The top of a folded steel mast needs closing and stiffening. Taken from the middle of the mast's section, with x to the back, its inner walls lie at x ±77 and y ±97 mm, with 3 mm inside radii at the bends. In one back corner a folded lip takes up x 74 to 77, y −97 to −84. Two bosses of 25 mm stand on top at x −58 and 45, y 0; the first holds the eye by which the mast, about 1 kN, is hoisted. Both hold a plastic cap that covers the whole top. Below, at x 30, y 31, a 20 mm post stops a lift carriage that can push up with 2,160 N. Indoors; 300 are needed a year.

What settles the thickness is the carriage running into its stop. I leave a solid strip 74 mm wide from the front wall to the back one, under both bosses and over the post. Taken as a beam on two supports 154 mm apart, it sees 2,160 × 107 × 47 / 154 = 70 Nm. At 10 mm thick that is 57 MPa, comfortable for S235. The hoisting eye stands only 19 mm from the front wall and loads the plate far less.

The plate is laser-cut to the mast's inside size, so it also squares the section while it is welded in. Its corners have a 4 mm radius, to clear the bends. The notch in the back corner stays 1 mm off the folded lip.

Two windows beside the strip, 110 by 58 and 110 by 30 mm, take out about 0.75 kg; the cap covers them.

The model, in CadQuery:

```python
"""Head plate.

x = 0 lies 210 mm in front of the middle of the mast's section; z = 0 is the plate's underside."""

import cadquery as cq

MAST_X = (130, 290)
MAST_HALF = 100
MAST_T = 3
MAST_MID = sum(MAST_X) / 2
MAST_IN = (MAST_X[0] + MAST_T, MAST_X[1] - MAST_T)
RETURN_Y = -84
END_PLATE_T = 10


def oblong(us, vs, radius):
    """A plate-thick block over us and vs, with its upright edges rounded."""
    return (
        cq.Workplane("XY")
        .moveTo((us[0] + us[1]) / 2, (vs[0] + vs[1]) / 2)
        .rect(us[1] - us[0], vs[1] - vs[0])
        .extrude(END_PLATE_T)
        .edges("|Z")
        .fillet(radius)
    )


corner = (
    cq.Workplane("XY")
    .polyline([
        (MAST_IN[1] - 10, -MAST_HALF),
        (MAST_IN[1] - 4, 8 - MAST_HALF),
        (MAST_IN[1] - 4, RETURN_Y + 1),
        (MAST_X[1], RETURN_Y + 1),
        (MAST_X[1], -MAST_HALF),
    ])
    .close()
    .extrude(END_PLATE_T)
)

plate = oblong(MAST_IN, (MAST_T - MAST_HALF, MAST_HALF - MAST_T), 4).cut(corner)
for ys in ((-80, -22), (52, 82)):
    plate = plate.cut(oblong((MAST_MID - 55, MAST_MID + 55), ys, 10))

result = plate
```
